- Carries and shields the computer, two motor drivers and control board of a cleaning robot.
- Datum: x to the robot's left, z above the floor, depth forward from a steel bulkhead.
- Four rubber mounts, 15 mm high with M4 threads, stand on the bulkhead at x ±256, z 377 and 507.
- Units, each 50 mm deep: computer 126 × 120 mm at x −175, z 442; drivers 126 × 72 mm at x 175, z 399 and 483. Board 140 × 100 mm at x 0, z 442. Each unit has two M4 screws, 140 mm apart at mid-height; the board stands on four M3 standoffs, 130 × 90 mm apart.
- The rear harness comes through a 190 × 31 mm opening in the bulkhead at z 510; the front leads come from below, and a 2 mm rubber seal under the floor closes round them.
- Heat: 70 W. Two 60 mm fans of 20 m³/h each, with four M4 screws 50 × 50 mm apart, are available; air may warm by 6 K.
- Room: z 350 to 539, where a refill hose crosses above; x ±310 including the fans, but only ±276 within 30 mm of the bulkhead, between its side flanges.
- Service only from the left. Water may drip from above. 300 a year.

Everything mounts on one wall, so that wall comes first: 540 × 180 mm, parallel to the bulkhead. Floor, roof and right side are folded forward from it to 92 mm, which leaves room for plugs ahead of the 50 mm units. The roof is there to shed drips. If it only fitted between the side walls, it would end 3 mm short of them, and water off its sides would fall into the box. So from 35 mm ahead of the bulkhead on, clear of the side flanges, it runs out to x ±300, over the walls and past the fans. Behind that, the seam between roof and side wall, 20 mm long on each side, is closed with neutral-cure silicone after plating; an acid-cure one would attack the zinc.

The left side is only 35 mm deep. A cover can slide in past it from the left, and its tongues catch in two slots in the right wall. Three windows of 130 × 28 mm in the floor let the front leads rise into the box, so water on them drips off below.

Both fans sit on the right wall over 56 mm bores. At 40 m³/h, 70 W warms the air by 70/13.4 = 5 K.

The tray is 2 mm S235, laser-cut, bent and zinc plated. If the rear opening were as high as the bulkhead's, its top edge would lie only 2.5 mm from the roof's bend and would be pulled out of shape with it. So that edge lies at z 521, 7 mm from the bend, which leaves the harness 190 × 26.5 mm. Pressed-in nuts give the thin sheet its threads.

The part in build123d (millimetres):

```python
"""Electronics tray. y runs to the rear, and the bulkhead's front face is y = -88; x and z are as in the brief."""

from build123d import *

SIDES = (1, -1)  # left, right
CLEAR = {3: 3.4, 4: 4.5, 5: 5.5, 6: 6.6, 8: 9}  # clearance holes


def rounded(points, radius):
    """A polygon with one radius, or one for each corner."""
    radii = radius if isinstance(radius, (list, tuple)) else [radius] * len(points)
    with BuildSketch() as outline:
        Polygon(*points, align=None)
        for point, r in zip(points, radii):
            if r:
                fillet(outline.vertices().sort_by_distance((*point, 0))[0], r)
    face = outline.face()
    return face if face.normal_at().Z > 0 else -face


def strip(points, thick, radius):
    """The section of a bent sheet: its middle runs through the points, and each bend has that inside radius (or one each)."""
    points = [Vector(*p) for p in points]
    ways = [(b - a).normalized() for a, b in zip(points, points[1:])]
    radii = [0, *(radius if isinstance(radius, list) else [radius] * (len(points) - 2)), 0]
    left, right = [], []
    for point, before, after, r in zip(points, [ways[0], *ways], [*ways, ways[-1]], radii):
        out = Vector(-before.Y - after.Y, before.X + after.X) * (thick / 2 / (1 + before.dot(after)))
        turn = before.cross(after).Z
        left.append((tuple(point + out)[:2], r and r + thick * (turn < 0)))
        right.append((tuple(point - out)[:2], r and r + thick * (turn > 0)))
    return rounded(*map(list, zip(*right, *left[::-1])))


def at(point, axis=(0, 0, 1), x=None):
    return (Plane(point, z_dir=axis) if x is None else Plane(point, x_dir=x, z_dir=axis)).location


def pairs(*points):
    """Each point and its twin on the other side."""
    return [(side * x, *rest) for side in SIDES for x, *rest in points]


def holes(d, places, deep=40):
    """Through holes along the z of each place."""
    with Locations(*places):
        Cylinder(d / 2, deep, mode=Mode.SUBTRACT)


UP = (0, 0, 1)
LEFT = (1, 0, 0)
RIGHT = (-1, 0, 0)
MIDDLE_Y = 20
BAY_HALF = 108
BULKHEAD_Y = (MIDDLE_Y - BAY_HALF, MIDDLE_Y + BAY_HALF)  # outer faces
DUCT_Z = 510
DUCT = (190, 31)
DUCT_R = 6
DUCT_DROP = 4.5  # the tray's opening ends this much below the top of the bulkhead's, 7 from the roof's bend
CONTROL_SCREWS = pairs((65, -45), (65, 45))
BOX_Z = 442
BOX = (540, 180, 92)
BOX_T = 2
BOX_MOUNT = 15
BOX_Y = BULKHEAD_Y[0] - BOX_MOUNT
BOX_MOUNTS = pairs((256, BOX_Z - 65), (256, BOX_Z + 65))
COOLER_BORE = 56
BOX_FAN_Y = -153
BOX_FAN_Z = 36
COOLER_SCREWS = pairs((25, 25), (25, -25))
BOX_UNITS = {"computer": ((-175, BOX_Z), (126, 120, 50)), "wheel driver": ((175, BOX_Z - 43), (126, 72, 50)), "cleaning driver": ((175, BOX_Z + 41), (126, 72, 50))}
EAR_OUT = 7


def unit_screws(unit):
    (x, z), (width, _, _) = unit
    return [(x + side * (width / 2 + EAR_OUT), z) for side in SIDES]


SMALL_CLINCH_D = 5.4
BOX_EAVE = BOX_Y - BOX[2]
ROOF_HALF, ROOF_REAR = 300, BULKHEAD_Y[0] - 35  # the roof overhangs walls and fans, ahead of the bulkhead's flanges; the seams behind are sealed
BOX_FRONT = BOX_Y - BOX[2] + 7
LEFT_WALL_Y = BOX_Y - 35
BOX_COVER_SCREWS = [at((BOX[0] / 2 + BOX_T, LEFT_WALL_Y + 10, BOX_Z + z), LEFT) for z in (-40, 40)]
BOX_FANS = [at((-BOX[0] / 2, BOX_FAN_Y, BOX_Z + k * BOX_FAN_Z), RIGHT, UP) for k in SIDES]
TONGUE_Z, TONGUE = 74, 10
LEAD_WINDOWS, LEAD_WINDOW, LEAD_WINDOW_Y, BOX_FLOOR = (-170, 0, 170), (130, 28), -171, BOX_Z - BOX[1] / 2

x, y, z = (BOX[0] - BOX_T) / 2, BOX_Y - BOX_T / 2, (BOX[1] - BOX_T) / 2
with BuildPart() as tray:
    with BuildSketch(Plane.YZ):
        add(strip([(BOX_EAVE, BOX_Z - z), (y, BOX_Z - z), (y, BOX_Z + z), (BOX_EAVE, BOX_Z + z)], BOX_T, BOX_T))
    extrude(amount=x - 2 * BOX_T, both=True)
    with BuildSketch(Plane.XY.offset(BOX_Z)):
        add(strip([(-x, BOX_EAVE), (-x, y), (x, y), (x, LEFT_WALL_Y)], BOX_T, BOX_T))
    extrude(amount=z - 2 * BOX_T, both=True)
    with Locations((0, BOX_EAVE, BOX_Z + BOX[1] / 2)):  # the wide part of the roof
        Box(2 * ROOF_HALF, ROOF_REAR - BOX_EAVE, BOX_T, align=(Align.CENTER, Align.MIN, Align.MAX))
    with BuildSketch(Plane.XZ.offset(-y)):
        with Locations(*BOX_MOUNTS):
            Circle(CLEAR[4] / 2)
        with Locations(*[p for unit in BOX_UNITS.values() for p in unit_screws(unit)]):
            Circle(SMALL_CLINCH_D / 2)
        with Locations(*[(u, BOX_Z + v) for u, v in CONTROL_SCREWS]):
            Circle(2.1)
        with Locations((0, DUCT_Z - DUCT_DROP / 2)):  # the harness from the rear comes in here
            RectangleRounded(DUCT[0], DUCT[1] - DUCT_DROP, DUCT_R)
    extrude(amount=BOX_T, both=True, mode=Mode.SUBTRACT)
    with BuildSketch(Plane.XY.offset(BOX_FLOOR)):
        with Locations(*[(u, LEAD_WINDOW_Y) for u in LEAD_WINDOWS]):
            RectangleRounded(*LEAD_WINDOW, 5)
    extrude(amount=BOX_T, mode=Mode.SUBTRACT)
    with Locations(*[(-x, BOX_FRONT, BOX_Z + k * TONGUE_Z) for k in SIDES]):
        Box(2 * BOX_T, BOX_T + 0.6, TONGUE + 1, mode=Mode.SUBTRACT)
    holes(COOLER_BORE, BOX_FANS, 12)
    holes(SMALL_CLINCH_D, [*BOX_COVER_SCREWS, *[fan * Location(p) for fan in BOX_FANS for p in COOLER_SCREWS]], 12)

result = tray.part
```
